When a robot's wheel rocker has swung 7°, its tail must meet a rubber buffer, and this part holds that buffer at the right height under the deck. Measured from the underside of the 4 mm deck plate, the rocker's pivot is 48 mm down and 128 mm ahead of the buffer's axis, and the rocker's flat upper face lies 21 mm below the pivot when level. The buffer is 25 mm across and 10 mm thick with an M6 stud 10 mm long; the hit reaches 620 N on the buffer's far edge, and 3,000 parts are needed a year.

The length follows from the swing. The buffer's far edge is 128 + 12.5 = 140.5 mm from the pivot. There, at 7°, the rocker's face stands 21/cos 7° − 140.5 × tan 7° = 3.9 mm below the pivot, or 51.9 mm below the deck. Less 10 mm of rubber, the post is 41.9 mm long.

It is bright 16 mm bar in free-cutting steel, faced to length, tapped M6 at both ends and zinc plated. Nothing on the outside needs turning except the end chamfers.

The threads are 14 mm deep, enough for the stud and for a 16 mm screw through the deck. The two drill points still leave 2.9 mm of solid bar between them.

A hit 12.5 mm off centre bends the post by 620 × 12.5 = 7,750 N mm. On the drilled section's 394 mm³ that is 20 MPa.

CAD program (CadQuery, mm):

```python
"""Tail post. Its buffer end is z = 0, and its top end meets the deck's underside; COVER_Z, PIVOT_Z and ROCKER_Z are heights above the floor."""

import math
import cadquery as cq

HEAVY = 4
COVER_Z = 218
FRONT_CASTER = (125, 42, 145, 0)
PILLAR_D = 16
PIVOT_Y, PIVOT_Z, NOSE_DOWN = -88, 170, 7
ROCKER_Z = FRONT_CASTER[2]
ROCKER_TOP = ROCKER_Z + HEAVY
BUFFER = (25, 10)
TAIL_STOP = (111, 40)
STOP_TAP = 14
SWING = math.radians(NOSE_DOWN)
TAIL_POST_L = round(  # the rocker meets a buffer's far edge at the end of its swing; its wheels are still free 2.5 degrees further on
    COVER_Z - BUFFER[1] - PIVOT_Z
    + (PIVOT_Z - ROCKER_TOP) / math.cos(SWING)
    - (abs(TAIL_STOP[1] - PIVOT_Y) + BUFFER[0] / 2) * math.tan(SWING), 1)


def turned(*profile):
    """A round body about z from its half section (r, z)."""
    return cq.Workplane("XZ").polyline(profile).close().revolve(360, (0, 0), (0, 1))


def tapped_rod(d, length, depth):
    """A round bar with chamfered ends, tapped M6 at each; the drill goes 4 further."""
    end = [(0, depth + 5.5), (2.5, depth + 4), (2.5, depth), (3, depth), (3, 0), (d / 2 - 0.5, 0), (d / 2, 0.5)]
    return turned(*end, *[(r, length - z) for r, z in reversed(end)])


result = tapped_rod(PILLAR_D, TAIL_POST_L, STOP_TAP)
```
